- Grips a wooden pencil, 7 to 7.5 mm thick, under the flat plate of a drawing head, and lets it go without coming off.
- Datum: pencil axis, in the plate's underside; x and y in that face, z up.
- The plate offers a 3 mm dowel at (8.5, −0.5), standing 3 mm down, and M3 threads 4 mm long at (10, −6) and (10, 12). Screws are M3 × 12 with 5.5 × 3 mm heads.
- The plate backs the part from x = −14.5 and from y = −11.
- The point is up to 56 mm below the plate, with 3 N sideways and 5 N upward.
- A guide higher up also steadies the pencil.
- The user works it with a small hex key: 0.05 N m is intended, 0.2 N m must do no harm.
- Room air, near a bed at up to 50 °C.
- Yearly need: 60.

A collar in one piece has no loose cap to lose during a pencil change. It is printed solid in PETG with its top face down, so the jaw bends along the layers, and the bore is drilled to 7.5 mm.

A T-shaped relief slit leaves a root 1.8 mm thick and about 9 mm long. The main slit grows from 0.5 to 1.5 mm over 10 mm, so the jaw turns 0.1 rad before it shuts flat. That strains the root by 1.8 × 0.1 / (2 × 9) = 1 %, and PETG springs back from about 1.2 %. Once shut, the slit takes most of any further torque.

The M3 clamp screw crosses 9.5 mm from the pencil into a nut pressed 1.5 mm deep. Its hole widens to 4.6 mm in the middle, because the closing jaw moves aside.

The block is 11 mm high: 3 mm sinks the fixing heads flush, and 8 mm of grip leaves 4 mm of screw for the plate's threads.

The model, in CadQuery:

```python
"""Clamp block."""

import math
import cadquery as cq

BED_EDGE = 0.4  # chamfer that takes up the spread of the first layer
LEAD_IN = 0.4
DRILL_POINT = 118
DOWEL_LONG = 6
DOWEL_HOLE_D = 3.1
DOWEL_X, DOWEL_Y = 8.5, -0.5  # from the pencil
M3_CLEAR = 3.4
HEAD_H = 3
NUT_AF = 5.5
BORE_D = 7.5
JAW_LONG, BACK_LONG, CHEEK_WIDE, JAW_WIDE = 14.5, 15, 10.5, 9.5  # from the pencil to the ends, the head's side and the nut's
CLAMP_HIGH, CLAMP_CORNER = 11, 2
LUG_WIDE, LUG_OUT, LUG_FILLET = 9.5, 7, 2
SLIT, SLIT_END = 0.5, 1.5  # at the bore and at the end, as printed; it tapers so that it shuts flat, as the jaw's stop
SLIT_TAPER_X = -4.5  # where the taper starts
MOUTH_D, MOUTH_DEEP = 9.6, 0.75
PINCH_X, PINCH_Z, NUT_SUNK = -9.5, -4.5, 1.5
FIX_X, FIX_CORNER_Y, FIX_LUG_Y = 10, -6, 12  # two screws hold a block to the body
FIX_BORE_D, FIX_GRIP = 6, CLAMP_HIGH - HEAD_H
RELIEF_TO, RELIEF_WIDE = 7, 0.8  # a slit right through, out of the bore and along the jaw's root
RELIEF_FROM = -3  # its tip stands out beside the pencil, so that the printed root is long enough to spring back
RELIEF_EYE_D = 1.6  # rounds its end at the lug
ROOT_THICK = 1.8  # the wall beside that slit, in which the jaw bends
SWAY_D, SWAY_LONG = 4.6, 12  # room round the screw's middle, where the closing jaw moves aside


def dowel_hole():
    """A blind drilled hole that opens on z = 0 and takes half the dowel, whose end has its play in the drill's point."""
    r, deep = DOWEL_HOLE_D / 2, DOWEL_LONG / 2
    return (
        cq.Workplane("XZ")
        .polyline([(0, 0), (0, -deep - r / math.tan(math.radians(DRILL_POINT / 2))), (r, -deep), (r, -LEAD_IN),
                   (r + LEAD_IN, 0)])
        .close()
        .revolve(360, (0, 0), (0, 1))
    )


lug, lug_end = BACK_LONG - LUG_WIDE, JAW_WIDE + LUG_OUT
root_y = JAW_WIDE - ROOT_THICK
relief_y = root_y - RELIEF_WIDE / 2

# Block and lug, with their corners cut, and the slit that frees the jaw
slit = (
    cq.Workplane("XY")
    .polyline([(0, -SLIT / 2), (0, SLIT / 2), (SLIT_TAPER_X, SLIT / 2), (-JAW_LONG, SLIT_END / 2),
               (-JAW_LONG, -SLIT_END / 2), (SLIT_TAPER_X, -SLIT / 2)])
    .close()
    .extrude(-CLAMP_HIGH)
)
block = (
    cq.Workplane("XY")
    .polyline([(-JAW_LONG, -CHEEK_WIDE), (BACK_LONG, -CHEEK_WIDE), (BACK_LONG, lug_end), (lug, lug_end),
               (lug, JAW_WIDE), (-JAW_LONG, JAW_WIDE)])
    .close()
    .extrude(-CLAMP_HIGH)
    .edges("|Z and (<X or >X)")
    .chamfer(CLAMP_CORNER)
    .edges(cq.selectors.NearestToPointSelector((lug, JAW_WIDE, -CLAMP_HIGH / 2)))
    .fillet(LUG_FILLET)
    .cut(slit)
    .faces(">Z")
    .edges()
    .chamfer(BED_EDGE)
)

# The pencil's bore, with its lead-in above and its mouth below
mouth = (
    cq.Workplane("XZ")
    .polyline([(0, -CLAMP_HIGH), (MOUTH_D / 2, -CLAMP_HIGH), (MOUTH_D / 2, MOUTH_DEEP - CLAMP_HIGH),
               (0, MOUTH_DEEP - CLAMP_HIGH + MOUTH_D / 2)])
    .close()
    .revolve(360, (0, 0), (0, 1))
)
block = (
    block.copyWorkplane(cq.Workplane("XY"))
    .cskHole(BORE_D, BORE_D + 2 * LEAD_IN, 90, CLAMP_HIGH)
    .cut(mouth)
)

# The relief thins the jaw's root
relief_low = root_y - RELIEF_WIDE
eye_r = RELIEF_EYE_D / 2
eye_y = root_y - eye_r
eye_side = math.sqrt(eye_r**2 - (relief_low - eye_y) ** 2)
relief = (
    cq.Workplane("XY")
    .moveTo(-RELIEF_WIDE / 2, 0)
    .lineTo(-RELIEF_WIDE / 2, relief_low)
    .lineTo(RELIEF_FROM, relief_low)
    .threePointArc((RELIEF_FROM - RELIEF_WIDE / 2, relief_y), (RELIEF_FROM, root_y))
    .lineTo(RELIEF_TO, root_y)
    .threePointArc((RELIEF_TO + eye_r * math.sqrt(0.5), eye_y - eye_r * math.sqrt(0.5)),
                   (RELIEF_TO - eye_side, relief_low))
    .lineTo(RELIEF_WIDE / 2, relief_low)
    .lineTo(RELIEF_WIDE / 2, 0)
    .close()
    .extrude(-CLAMP_HIGH)
)
block = block.cut(relief)

# Hole of the clamp screw, and the seat that its nut is pressed into
nut_side = cq.Plane(origin=(PINCH_X, JAW_WIDE, PINCH_Z), xDir=(1, 0, 0), normal=(0, 1, 0))
nut_corners = NUT_AF / math.cos(math.radians(30))
lead_in_corners = (NUT_AF + 2 * LEAD_IN) / math.cos(math.radians(30))
sway = (
    cq.Workplane("XZ", origin=(PINCH_X, 0, PINCH_Z))
    .circle(SWAY_D / 2)
    .extrude(SWAY_LONG / 2, both=True)
)
nut_seat = cq.Workplane(nut_side).polygon(6, nut_corners).extrude(-NUT_SUNK)
nut_lead_in = (
    cq.Workplane(nut_side)
    .polygon(6, lead_in_corners)
    .workplane(offset=-LEAD_IN)
    .polygon(6, nut_corners)
    .loft()
)
block = (
    block.copyWorkplane(cq.Workplane(nut_side))
    .hole(M3_CLEAR)
    .cut(sway)
    .cut(nut_seat)
    .cut(nut_lead_in)
)

# Fixing screws, flush with the underside, and the dowel between them
underside = cq.Plane(origin=(0, 0, -CLAMP_HIGH), xDir=(1, 0, 0), normal=(0, 0, -1))
block = (
    block.copyWorkplane(cq.Workplane(underside))
    .pushPoints([(FIX_X, -y) for y in (FIX_CORNER_Y, FIX_LUG_Y)])
    .cboreHole(M3_CLEAR, FIX_BORE_D, CLAMP_HIGH - FIX_GRIP, CLAMP_HIGH)
    .cut(dowel_hole().translate((DOWEL_X, DOWEL_Y, 0)))
)

result = block
```
